This housing joins a robot's elbow joint to its forearm. Take x backward along the forearm's roll axis, y toward the link arm and z up, with x = 0 abeam of the elbow axis. That axis runs along y at z = -20 mm.

- Elbow reducer: seat at y = 44, spigot 108, flange 133, eight M6 on 121.
- Its motor, 96 square, from the other side: seat at y = 10, pilot 80, four M6 on 100. Gear oil fills the space between the two.
- Link arm's face: y = 80.
- Roll reducer: seat at x = -326, spigot 74, flange 95, twelve M3 on 84. Its motor, 42 square and 110 long, goes inside from the arm's side, on a bracket with two M5 at x = -258 and -240, y = -20, z = 10.
- Hose guide: four M6 at x = -55 and -205, y = ±24, z = 64.
- Hose plate, underneath: two M5 at x = -230 and -115, y = 8, z = -66.

The elbow drive peaks at 450 N m, and the forearm hangs with 60 N m at rest. Coolant mist surrounds it. 1,000 a year.

Two drives at right angles, one oil-filled, call for a hollow one-piece body. A356 keeps the moving mass down, and sand casting with cores forms both rooms at 1,000 a year without a costly die. The pattern parts at y = 0 with 1.5° of draft, or about 1° on the hub and the hatch's frame, and the walls of the roll drive's room are 7 mm.

- **Motor well:** 140 mm across, so the 96 mm square motor drops in along the elbow axis.
- **Web between motor and reducer:** 19 mm thick. The motor's threads end blind in it, so oil can't creep along the screws.
- **Hub:** a 136 mm bore shrouds the 133 mm flange, and its face stops 2 mm short of the link arm.
- **Hatch:** 147 x 78 mm, toward the arm, passes the 110 mm motor.
- **Mist:** behind four screw holes the plain wall of the roll drive's room is too thin. The hose plate's two are drilled 11 mm deep where it leaves 11 mm of metal, the guide's at x = -205, y = 24, 16 mm deep where it leaves 14, and the hatch's at x = -157, z = 33, 11 mm deep where it leaves 10. Coolant would creep in along the screws, so pads inside the room keep at least 3 mm of metal behind each drill.
- **Accuracy:** each reducer's seat and pilot are cut in one set-up, so they are square to each other.

CAD program (build123d, mm):

```python
"""Elbow housing. A3 is the elbow's drive and A4 the roll drive. The zero marks hold bushes for the pins that set each axis at its zero."""

import math
from bisect import bisect
from collections import namedtuple
from functools import cache
from itertools import accumulate
from build123d import *

X, Y, Z = Vector(1, 0, 0), Vector(0, 1, 0), Vector(0, 0, 1)
ELBOW_OFFSET = 20
GAUGE_D = 3
A3_AT = (0, -ELBOW_OFFSET)
PITCH = {2: 0.4, 3: 0.5, 4: 0.7, 5: 0.8, 6: 1, 8: 1.25, 10: 1.5, 12: 1.75, 14: 1.5, 16: 1.5, 20: 1.5}
TAP_DRILL = {3: 2.5, 4: 3.3, 5: 4.2, 6: 5, 8: 6.8, 10: 8.5, 12: 10.2, 14: 12.5, 16: 14.5, 20: 18.5}
DRILL_POINT = 140
Motor = namedtuple("Motor", "square flat length flange pilot pcd screw shaft reach can can_length")
A3_MOTOR = Motor(96, 56, 160, 9, 80, 100, 6, 14, 30, 94, 36)
Reducer = namedtuple("Reducer", "flange thick body depth pcd count screw output height step out_pcd out_count out_screw shaft bearing")
BIG_REDUCER = Reducer(184, 16, 150, 16, 168, 10, 8, 128, 50, 6, 96, 8, 12, 51, 8)  # the shoulder's; its output face lies level with that of the elbow's
A3_REDUCER = Reducer(133, 12, 108, 14, 121, 8, 6, 90, 40, 6, 66, 8, 8, 28, 6)
A4_REDUCER = Reducer(95, 8, 74, 25.5, 84, 12, 3, 62, 19, 4, 40, 8, 4, 26, 4)
A3_OIL_Y = 23
TAPER_PLUG = (14, 8)
A3_INSERT_D = 20
A2_SEAT = 34
ARM_BOSS_Y, OUTPUT_Y = 80, A2_SEAT + BIG_REDUCER.height
ROLL_SEAM = -341
ELBOW_ROWS = [(-343, -52, 52, -52, 52, 2, 2), (-322, -54, 53, -52, 54, 2.3, 2), (-280, -60, 55, -51, 62, 3.6, 2.1), (-200, -62, 58, -47, 66, 4, 2.1),
              (-120, -62, 59, -41, 72, 4, 2.2), (-62, -66, 57, -33, 75, 4, 2.3), (-10, -68, 52, -22, 75, 4, 2.3)]
ELBOW_WALL, ELBOW_ROOM = 7, (-302, -84)
ELBOW_HUB = [(0, -13), (76.5, -13, 3), (77.5, 0), (76, 80), (0, 80)]
ELBOW_RECESS_R, A3_MOTOR_Y, A3_SEAT, ELBOW_FACE, SHROUD_D = 70, 10, OUTPUT_Y - A3_REDUCER.height, 78, 136
A4_SEAT = -326
ELBOW_RIB = [(-303, -1, 1), (-250, 0, 5), (-185, 4, 6), (-130, 16, 5), (-95, 29, 3), (-72, 39, 1)]  # x, z, half width
HATCH = (-297, -150, -50, 28)
HATCH_FRAME = 10
HATCH_Y = 69
HATCH_SCREWS = [(x, z) for x in (-290, -205, -157) for z in (-55, 33)]
CARRIER_Z, CARRIER_PADS, CARRIER_SPREAD = 64, (-205, -55), 24
HOSE_PAD_Z, HOSE_SCREWS = -66, [(-230, 8), (-115, 8)]
SHELF_Y = -20
SHELF_SCREWS = [(-258, 10), (-240, 10)]
BRACKET_X = -274
ELBOW_MARKS = [(-333, -51.5, -6), (-333, -42, -46), (-80, -9, -70)]
MARK_D = 10
MARK_HEIGHT = 7
MARK_PIN = 5


def polar(r, angle, centre=(0, 0)):
    return (centre[0] + r * math.cos(math.radians(angle)), centre[1] + r * math.sin(math.radians(angle)))


def circle(pcd, count, start=None, centre=(0, 0)):
    """Evenly spaced points that straddle the first axis, unless a start is given."""
    return [polar(pcd / 2, (180 / count if start is None else start) + 360 * k / count, centre) for k in range(count)]


def case_ring(r, centre=(0, 0)):
    return circle(r.pcd, r.count, centre=centre)


def rectangle(u0, u1, v0, v1, radius=0):
    return [(u0, v0, radius), (u1, v0, radius), (u1, v1, radius), (u0, v1, radius)]


def square(centre, side, radius=0):
    return rectangle(centre[0] - side / 2, centre[0] + side / 2, centre[1] - side / 2, centre[1] + side / 2, radius)


def across(way, level):
    """The plane square to an axis at that level; it is drawn on in y z, x z or x y."""
    return Plane.YZ.offset(level) if way.X else Plane.XZ.offset(-level) if way.Y else Plane.XY.offset(level)


def spot(way, level, pair=(0, 0)):
    return across(way, level).from_local_coords(tuple(pair))


def spots(way, level, pairs):
    return [spot(way, level, p) for p in pairs]


def frame(at, way, x=None):
    return Location(Plane(origin=at, x_dir=x or (Y if abs(way.X) > 0.99 else (X - way * way.X)), z_dir=way))


def rounded(corners, inset=0):
    """For each corner (u, v, radius) of a polygon drawn in by inset: its arc's start, middle and end, and the radius, negative clockwise."""
    points = [Vector(c[0], c[1]) for c in corners]
    sense = math.copysign(1, sum(a.cross(b).Z for a, b in zip(points, points[1:] + points[:1])))
    arcs = []
    for k, corner in enumerate(corners):
        a, b = (points[k] - points[k - 1]).normalized(), (points[(k + 1) % len(points)] - points[k]).normalized()
        turn = math.atan2(a.cross(b).Z, a.dot(b))
        side = math.copysign(1, turn)
        tip = points[k] + Z.cross(a + b) * (sense * inset / (1 + a.dot(b)))
        radius = max(corner[2] - inset * side * sense, 0.5) if len(corner) > 2 and corner[2] else 0
        leg = radius * math.tan(abs(turn) / 2)
        middle = tip + (b - a).normalized() * radius * (1 / math.cos(turn / 2) - 1) if radius else tip
        arcs.append((tip - a * leg, middle, tip + b * leg, radius * side))
    return arcs


def outline(corners, inset=0):
    """A polygon with rounded corners, as a face."""
    arcs = rounded(corners, inset)
    with BuildSketch(mode=Mode.PRIVATE) as sketch:
        with BuildLine():
            for before, (start, middle, end, radius) in zip(arcs[-1:] + arcs, arcs):
                if (start - before[2]).length > 1e-6:
                    Line(before[2], start)
                if radius:
                    ThreePointArc(start, middle, end)
        make_face()
    return sketch.face()


def turned(profile, at=(0, 0, 0), way=Z, mode=Mode.ADD):
    """Revolves corners (radius, height, fillet) about an axis."""
    return revolve(frame(at, way) * (Plane.XZ * outline(profile)), Axis(at, way), mode=mode)


def slab(corners, way, start, end, mode=Mode.ADD):
    """Extrudes an outline between two levels of an axis."""
    return extrude(across(way, min(start, end)) * outline(corners), abs(end - start), dir=[abs(v) for v in way], mode=mode)


def drafted(corners, way, levels, mode=Mode.ADD):
    """Lofts an outline through (level, inset) pairs: a block or pocket with draft."""
    return loft([across(way, level) * outline(corners, inset) for level, inset in levels], ruled=True, mode=mode)


def parted(corners, start, end, mode=Mode.ADD):
    """A block that crosses the parting at y = 0 and has 1.5 degrees of draft from it both ways."""
    return drafted(corners, Y, [(y, abs(y) * math.tan(math.radians(1.5))) for y in (start, 0, end)], mode)


def section(x, z0, z1, y0, y1, far, near):
    """A flowing link's outline at x: two superellipse halves that meet at y = 0 and lean in from there by the draft."""
    z, half, edges = (z0 + z1) / 2, (z1 - z0) / 2, []
    for wide, power in ((y1, far), (y0, near)):
        lean = math.tan(math.radians(1.5)) * abs(wide)
        turns = [k * math.pi / 400 for k in range(401)]
        rise = [abs(math.sin(t)) ** (2 / power) if 0 < k < 400 else 0 for k, t in enumerate(turns)]
        fine = [(x, wide * r, z + (half - lean * r) * math.copysign(abs(math.cos(t)) ** (2 / power), math.cos(t))) for t, r in zip(turns, rise)]
        run = [0, *accumulate(math.dist(a, b) for a, b in zip(fine, fine[1:]))]
        steps = [(bisect(run, s := run[-1] * k / 16) - 1, s) for k in range(1, 16)]
        between = [Vector(fine[i]) + (Vector(fine[i + 1]) - Vector(fine[i])) * ((s - run[i]) / (run[i + 1] - run[i])) for i, s in steps]
        ways = [Vector(0, way * wide, -lean).normalized() * (run[-1] / 16) for way in (1, -1)]
        edges.append(Edge.make_spline([Vector(fine[0]), *between, Vector(fine[-1])], ways, parameters=list(range(17)), scale=False))
    return Face(Wire(edges))


def row_at(rows, x):
    """The row at x, on curves that pass through the given rows and never overshoot them."""
    rates = [[(v - u) / (b[0] - a[0]) for u, v in zip(a, b)] for a, b in zip(rows, rows[1:])]
    slopes = [rates[0], *([2 * p * q / (p + q) if p * q > 0 else 0 for p, q in zip(a, b)] for a, b in zip(rates, rates[1:])), rates[-1]]
    k = min(max(bisect([r[0] for r in rows], x) - 1, 0), len(rows) - 2)
    h = rows[k + 1][0] - rows[k][0]
    t = (x - rows[k][0]) / h
    return [(1 + 2 * t) * (1 - t) ** 2 * a + t * (1 - t) ** 2 * h * p + t * t * (3 - 2 * t) * b + t * t * (t - 1) * h * q
            for a, b, p, q in zip(rows[k], rows[k + 1], slopes[k], slopes[k + 1])]


def flowing(rows, wall=0, span=None, count=14, mode=Mode.ADD):
    """Lofts a link through its rows; with a wall, the room inside it."""
    start, end = span or (rows[0][0], rows[-1][0])
    even = [row_at(rows, start + (end - start) * k / (count - 1)) for k in range(count)]
    return loft([section(x, z0 + wall, z1 - wall, y0 + wall, y1 - wall, far, near) for x, z0, z1, y0, y1, far, near in even], mode=mode)


Holes = namedtuple("Holes", "name way at d depth kind over sink through", defaults=("drill", 0, 0, False))  # drill, flat, tap or ream
Bore = namedtuple("Bore", "name way at d depth cored over lead", defaults=(0, 0, 0.5))
Facing = namedtuple("Facing", "name way level corners over")  # free all round
Pocket = namedtuple("Pocket", "name way level corners over")  # with walls
Groove = namedtuple("Groove", "name way level path width over")  # two points, or three on an arc


def pilot_drill(holes):
    """Diameter and depth of the drilling that comes before a tap or a reamer."""
    if holes.kind == "tap":
        return TAP_DRILL[holes.d], holes.depth + (0 if holes.through else 2.5 * PITCH[holes.d])
    if holes.kind == "ream":
        return round(holes.d - 0.2, 1), holes.depth + (0 if holes.through else 1)
    return holes.d, holes.depth


def machine(*features):
    """Cuts the features from the piece that is being built."""
    for f in features:
        if isinstance(f, Holes):
            (d, depth), r = pilot_drill(f), f.d / 2
            tip = 0 if f.kind == "flat" or f.through else d / 2 / math.tan(math.radians(DRILL_POINT / 2))
            mouth = [(f.sink / 2, 0), (r, r - f.sink / 2)] if f.sink else [(r, f.over)]
            pilot = [(d / 2, -f.depth), (d / 2, -depth)] if depth > f.depth else []
            cutter = turned([(0, f.over), *mouth, (r, -f.depth), *pilot, (0, -depth - tip)], mode=Mode.PRIVATE)
            with Locations(*[frame(p, f.way) for p in f.at]):
                add(cutter, mode=Mode.SUBTRACT)
        elif isinstance(f, Bore):
            r = f.d / 2
            mouth = [(r + f.lead, 0), (r, -f.lead)] if f.lead else [(r, f.over)]
            turned([(0, f.over), *mouth, (r, -f.depth), (0, -f.depth)], f.at, f.way, Mode.SUBTRACT)
        elif isinstance(f, Groove):
            with BuildSketch(across(f.way, f.level), mode=Mode.PRIVATE) as track:
                with BuildLine() as middle:
                    (Line if len(f.path) == 2 else ThreePointArc)(*f.path)
                SlotArc(middle.wire(), f.width)
            extrude(track.sketch, f.over, dir=f.way, mode=Mode.SUBTRACT)
        else:
            extrude(across(f.way, f.level) * outline(f.corners), f.over, dir=f.way, mode=Mode.SUBTRACT)


def tapped(name, way, level, pairs, size, depth, **more):
    return Holes(name, way, spots(way, level, pairs), size, depth, "tap", **more)


def reamed(name, way, level, pairs, d, depth, **more):
    return Holes(name, way, spots(way, level, pairs), d, depth, "ream", **more)


def spotfaced(name, way, level, pairs, d, over):
    return Holes(name, way, spots(way, level, pairs), d, 0, "flat", over)


def near_side(rows, x, z):
    """Where the near flank of a flowing link lies."""
    _, z0, z1, y0, _, _, near = row_at(rows, x)
    return y0 * (1 - abs((2 * z - z0 - z1) / (z1 - z0)) ** near) ** (1 / near)


A3_MARK_Y = ARM_BOSS_Y - MARK_HEIGHT - 1
A3_MARK = ELBOW_MARKS[2][::2]


@cache
def elbow_body():
    """The elbow housing as its pattern has it."""
    x0, x1, z0, z1 = HATCH
    hub = spot(Y, 0, A3_AT)
    with BuildPart() as body:
        flowing(ELBOW_ROWS)
        ridges = []
        for x, z, half in ELBOW_RIB:  # the raised streak along the near flank
            y = near_side(ELBOW_ROWS, x, z)
            ridges.append(across(X, x) * outline([(y + 6, z - half - 4), (y - half / 2, z - half / 3), (y - half / 2, z + half / 3), (y + 6, z + half + 1)]))
        loft(ridges)
        turned(ELBOW_HUB, hub, Y)
        drafted(rectangle(x0 - HATCH_FRAME, x1 + HATCH_FRAME, z0 - HATCH_FRAME, z1 + HATCH_FRAME, 14), Y, [(-20, 16), (0, -1.2), (HATCH_Y + 2, 0)])
        for x in CARRIER_PADS:
            parted(rectangle(x - 10, x + 10, 34, CARRIER_Z + 2.5, 3), -CARRIER_SPREAD - 8, CARRIER_SPREAD + 8)
        for x, y in HOSE_SCREWS:
            parted(rectangle(x - 9, x + 9, HOSE_PAD_Z - 2.5, -54, 3), -3, y + 9)
        x, y, z = ELBOW_MARKS[1]  # lugs of the zero marks; that of A3 runs across to the link arm
        parted(rectangle(x - 7, x + 7, z - 7, z + 14, 6), y - 1.5, 6)
        x, y, z = ELBOW_MARKS[2]
        parted([(x - 8, z - 8, 7), (x + 6, z - 8, 7), (x + 24, z + 8), (x + 7, z + 36), (x - 8, z + 36)], y - 1.5, A3_MARK_Y + 1.5)
        turned([(0, 82), (65, 82), (64, A3_SEAT + 2), (51, A3_SEAT + 2), (50, 31, 2), (38, 31), (37, 24), (0, 24)], hub, Y, Mode.SUBTRACT)
    return body.part


@cache
def elbow_recess():
    """The well of motor 3."""
    with BuildPart() as room:
        turned([(0, 8), (ELBOW_RECESS_R, 8, 3), (ELBOW_RECESS_R + 0.3, 0), (ELBOW_RECESS_R - 1, -60), (0, -60)], spot(Y, 0, A3_AT), Y)
    return room.part


@cache
def elbow_room():
    """The room of drive 4, open to the reducer's bore and to the hatch."""
    x0, x1, z0, z1 = HATCH
    with BuildPart() as room:
        flowing(ELBOW_ROWS, ELBOW_WALL, ELBOW_ROOM, 9)
        turned([(0, -375), (45, -368), (45, A4_SEAT - 2), (34, A4_SEAT - 2), (34, -295), (0, -295)], way=X)
        drafted(rectangle(x0, x1, z0, z1, 11), Y, [(20, 2), (HATCH_Y + 2, 2.5), (HATCH_Y + 30, 3.5)])
        slab(rectangle(BRACKET_X + 2, -230, -22, 24, 4), Y, -60, SHELF_Y + 2, Mode.SUBTRACT)
        pads = [(x, -70, -51, 2) for x, _ in HOSE_SCREWS] + [(CARRIER_PADS[0], 44, 70, 15), (HATCH_SCREWS[-1][0], 27, 46, 54)]
        for x, low, high, y in pads:  # metal left on the walls, so that the screw holes behind it end blind
            drafted(rectangle(x - 9, x + 9, low, high, 3), Y, [(y, 0.5), (75, -1.5)], Mode.SUBTRACT)
    return room.part


ELBOW_CUTS = [
    Facing("hub face", Y, ELBOW_FACE, square(A3_AT, 158), 3),
    Bore("A3 reducer seat", Y, spot(Y, ELBOW_FACE, A3_AT), SHROUD_D, ELBOW_FACE - A3_SEAT, cored=98),
    Bore("A3 reducer pilot", Y, spot(Y, A3_SEAT, A3_AT), A3_REDUCER.body, A3_REDUCER.depth + 1, cored=98, lead=1),
    tapped("A3 case screws", Y, A3_SEAT, case_ring(A3_REDUCER, A3_AT), A3_REDUCER.screw, 15),
    Pocket("hatch face", Y, HATCH_Y, rectangle(HATCH[0] - 14, HATCH[1] + 14, HATCH[2] - 14, HATCH[3] + 14, 11), 4),
    Pocket("hatch", Y, 22, rectangle(*HATCH, 9), HATCH_Y - 22),
    Pocket("motor shelf", Y, SHELF_Y, rectangle(BRACKET_X - 6, -222, -28, 27, 9), 3),
    tapped("motor bracket screws", Y, SHELF_Y, SHELF_SCREWS, 5, 11),
    tapped("hatch screws", Y, HATCH_Y, HATCH_SCREWS, 4, 9),
    Bore("A3 motor face", -Y, spot(Y, A3_MOTOR_Y, A3_AT), 130, 0, over=3, lead=0),
    Bore("A3 motor pilot", -Y, spot(Y, A3_MOTOR_Y, A3_AT), A3_MOTOR.pilot, 15, lead=1),
    tapped("A3 motor screws", -Y, A3_MOTOR_Y, circle(A3_MOTOR.pcd, 4, centre=A3_AT), A3_MOTOR.screw, 12.5),
    *(cut for x, y, z in ELBOW_MARKS for cut in (spotfaced("zero mark seat", -Y, y, [(x, z)], MARK_D + 1, 3), reamed("zero mark", -Y, y, [(x, z)], MARK_PIN, 4))),
    spotfaced("zero mark seat", Y, A3_MARK_Y, [A3_MARK], MARK_D + 1, 3),
    reamed("zero mark", Y, A3_MARK_Y, [A3_MARK], MARK_PIN, 4),
    *(Holes("way of the probe's pin", way, [spot(Y, y, A3_MARK)], GAUGE_D + 1, 42) for way, y in ((-Y, ELBOW_MARKS[2][1]), (Y, A3_MARK_Y))),
    Facing("roll seam", -X, ROLL_SEAM, square((0, 0), 110), 3),
    Bore("A4 reducer seat", -X, spot(X, ROLL_SEAM), A4_REDUCER.flange + 1, A4_SEAT - ROLL_SEAM, cored=66),
    Bore("A4 reducer pilot", -X, spot(X, A4_SEAT), A4_REDUCER.body, 26, cored=66),
    tapped("A4 case screws", -X, A4_SEAT, case_ring(A4_REDUCER), A4_REDUCER.screw, 9),
    Facing("carrier pads", Z, CARRIER_Z, rectangle(-220, -40, -35, 35), 3),
    tapped("carrier screws", Z, CARRIER_Z, [(x, s * CARRIER_SPREAD) for x in CARRIER_PADS for s in (-1, 1)], 6, 13),
    Facing("hose plate pads", -Z, HOSE_PAD_Z, rectangle(-246, -100, -10, 24), 3),
    tapped("hose plate screws", -Z, HOSE_PAD_Z, HOSE_SCREWS, 5, 8),
]
MOTOR_3_WAY = Holes("cable way to motor 3", Vector(1, -1, 0).normalized(), [Vector(-66, -12, -24)], A3_INSERT_D, 36, over=9)
A3_PLUGS = [(spot(Y, A3_OIL_Y, A3_AT) + way * 76.5, way) for way in (X, -Z)]  # with the forearm level, oil is filled up to the first and drained by the second
ELBOW_DRILLINGS = [MOTOR_3_WAY, *(hole for at, way in A3_PLUGS for hole in (Holes("A3 oil plug", way, [at], TAPER_PLUG[0], 11, "tap", 1), Holes("A3 oil way", way, [at], 8, 42, over=1)))]

with BuildPart() as elbow:
    add(elbow_body())
    add([elbow_room(), elbow_recess()], mode=Mode.SUBTRACT)
    machine(*ELBOW_CUTS, *ELBOW_DRILLINGS)

result = elbow.part
```
